Warm air leaves a drone's body through a window in each side wall, and each window needs a screen: 100,000 a year. The window has six corners and measures 31 mm along the body by 7.4 mm at its highest. The screen lies flat against the inside of the wall, where there is 39 mm of length and 10 mm of height. A seam runs along the wall 2.7 mm above the window's lowest edge: above it is the frame, which holds the screen, and below it a screwed cover that must still come off. It must keep out grass and grit over 1.3 mm, leave about a third of its field open, and stand a fingertip and outdoor damp.

A moulded grille with holes this small would need ribs thicker than the holes can spare. Perforated sheet does it in 0.3 mm, and stainless steel stands the damp even where the paint wears off.

The blank is 35 x 9.4 mm. That leaves 2 mm beyond each end of the window, and about 1 mm above and below. The bond goes on the frame alone, along the top and down both ends as far as the seam; the lowest 3.9 mm of the sheet lies loose behind the cover. Holes of 1.1 mm stop the grit. At 1.7 mm pitch each hole opens 0.95 of 2.89 mm², or 33%. The webs are then 0.6 mm, twice the sheet's thickness. Neighbouring holes are punched at two stations, like the two colours of a chessboard, so the punches have room and the webs stay flat. A third station cuts the outline, whose 0.6 mm corners leave no sharp points. There are 19 x 5 holes, with a plain border all round.

The part in build123d (millimetres):

```python
"""Vent mesh."""

from build123d import *

MESH_T = 0.3
MESH = (52, 87, 28.6, 38)
MESH_HOLE = 1.1
MESH_PITCH = 1.7
SUB = Mode.SUBTRACT


def mesh_holes():
    y0, y1, z0, z1 = MESH
    rows, columns = int((z1 - z0 - 2) / MESH_PITCH) + 1, int((y1 - y0 - 3) / MESH_PITCH) + 1
    return [((i - (columns - 1) / 2) * MESH_PITCH, (k - (rows - 1) / 2) * MESH_PITCH) for i in range(columns) for k in range(rows)]


with BuildPart() as mesh:
    with BuildSketch():
        RectangleRounded(MESH[1] - MESH[0], MESH[3] - MESH[2], 0.6)
        with Locations(*mesh_holes()):
            Circle(MESH_HOLE / 2, mode=SUB)
    extrude(amount=MESH_T)

result = mesh.part
```
